- Shell of a free-running roller that carries a conveyor's belt; the same roller also supports the return run.
- Axle line: 24.15 mm below the belt's underside.
- Side frames: 482.6 mm apart inside. At each end the bearing's inner race stands 4.5 mm out of the shell and needs 0.5 mm of play to the frame.
- Bearings: pressed in at both ends, on a seat of 45.14 mm. Over the outermost 3 mm the seat tapers in by 0.8 mm on the radius, to a flange 46.7 mm across. The shell must lock onto that taper, and the balls run 6 mm inside its ends.
- Load: 400 N at mid-length, when a carton rocks on one roller. About 80 rpm, two shifts a day, indoors.
- 6600 a year.

Frame width less play and races sets the length: 482.6 − 2 × (0.5 + 4.5) = 472.6 mm. The belt's height above the axle sets the outside at 48.3 mm.

A 1.6 mm wall then leaves a bore of 45.1 mm, which gives the bearing cup a 0.04 mm press fit. The wall is ample: 400 N over 460.6 mm between the bearings bends the tube by 400 × 460.6 / 4 / 2653 = 17 MPa, and it sags 0.06 mm.

It is plain S235 tube, sawn to length and zinc plated. No machining is needed inside, since the bore itself is the seat.

After the bearings are pressed in, the last 3 mm of each end are rolled down by 0.8 mm on the radius. The tube closes onto the cup's taper, so the bearing can't work out and needs no ring or weld. The end also comes down to the 46.7 mm of the bearing's flange, which leaves no step.

CAD program (build123d, mm):

```python
"""Roller tube."""

from build123d import *

HALF = 241.3  # 19 in between frames
ROLLER_D = 48.3
ROLLER_WALL = 1.6
RACE_OUT = 4.5
END_PLAY = 0.5
SWAGE, SWAGE_LENGTH = 0.8, 3  # the tube's ends are rolled down into a neck on each cup
TUBE_LENGTH = 2 * (HALF - END_PLAY - RACE_OUT)


def outline(*corners):
    """A flat face through these corners."""
    area = sum(a[0] * b[1] - a[1] * b[0] for a, b in zip(corners, corners[1:] + corners[:1]))
    with BuildSketch() as face:
        Polygon(*(corners if area > 0 else corners[::-1]), align=None)
    return face.sketch


d = ROLLER_D
wall = ROLLER_WALL
length = TUBE_LENGTH

skin = [(d / 2 - SWAGE, -length / 2), (d / 2, SWAGE_LENGTH - length / 2), (d / 2, length / 2 - SWAGE_LENGTH), (d / 2 - SWAGE, length / 2)]
with BuildPart() as swaged:
    with BuildSketch(Plane.XZ):
        add(outline(*skin, *[(r - wall, z) for r, z in skin[::-1]]))
    revolve(axis=Axis.Z)

result = swaged.part
```
